Two a year, please, of the axle that carries a track's nose pulley and sets the belt's tension.

It spans two truss plates whose inner faces are 85 mm apart; call the inboard one 0. Each plate has a slot 6.6 mm wide that lets the axle shift 8 mm along the truss. The pulley's two bearings, 12 mm bore and 8 mm wide, have their outer faces at 25 and 75. A loose ring 16 mm across sits between the outer bearing and the far plate.

Two M5 jack screws push the axle along the slots, square to its length, at 10 and at 81 mm. The second one bears on the ring. Both are set to the same length when the axle is square. Once tensioned, the axle must stay put while the robot drives into walls, with 800 N on the pulley.

Because the axle has to shift along the slots, its ends can't be pinned in the plates. They are plain faces 85 mm apart, each with an M6 thread 22 mm deep. A bolt through each slot clamps the plate against the end, and the jack screws hold the axle against the belt's pull.

The first 25 mm are 16 mm across. That makes the shoulder for the inner bearing and matches the 16 mm ring under the other jack screw, so equal screw lengths mean a square axle. The rest is 11.98 mm, for bearings that slide on.

With 800 N on the pulley, the bending at the inner bearing is 800 x 0.41 x 29 = 9,500 N mm. Over 169 mm³ that is 56 MPa, about a fifth of the yield of 6061. Ordinary 6061 bar, turned and tapped, is enough.

The model, in CadQuery:

```python
"""Nose axle."""

from math import radians, tan
import cadquery as cq

PLATE = 6
PITCH = {3: 0.5, 4: 0.7, 5: 0.8, 6: 1}
LEAD_IN = 0.5
INNER_X, PLATE_GAP = 264, 85
OUTER_X = INNER_X + PLATE + PLATE_GAP
BELT_X = 301
AXLE_D = 12
AXLE_SHOULDER_D = 16


def turned(profile):
    """A solid of revolution about z through (radius, z) corners."""
    return cq.Workplane("XZ").polyline(profile).close().revolve(360, (0, 0), (0, 1))


def tapped(d, depth):
    """Blind threads, drilled three pitches deeper, with the drill's point."""
    core, floor = d - PITCH[d], depth + 3 * PITCH[d]
    tip = floor + core / 2 / tan(radians(59))
    return turned([(0, 0), (d / 2, 0), (d / 2, depth), (core / 2, depth), (core / 2, floor), (0, tip)])


TRUSS_X = INNER_X + 2 * PLATE
AXLE_THREAD, AXLE_PLAY = 22, 0.02

start, shoulder, end = TRUSS_X, BELT_X, OUTER_X + PLATE
length, full_r = end - start, AXLE_SHOULDER_D / 2
top_r = (AXLE_D - AXLE_PLAY) / 2

lower = [(full_r - LEAD_IN, 0), (full_r, LEAD_IN)]
journal = [(full_r, shoulder - start), (top_r, shoulder - start)]
upper = [(top_r, length - LEAD_IN), (top_r - LEAD_IN, length)]

rod = turned([(0, 0), *lower, *journal, *upper, (0, length)])
thread = tapped(6, AXLE_THREAD)

result = rod.cut(thread).cut(thread.mirror("XY").translate((0, 0, length)))
```
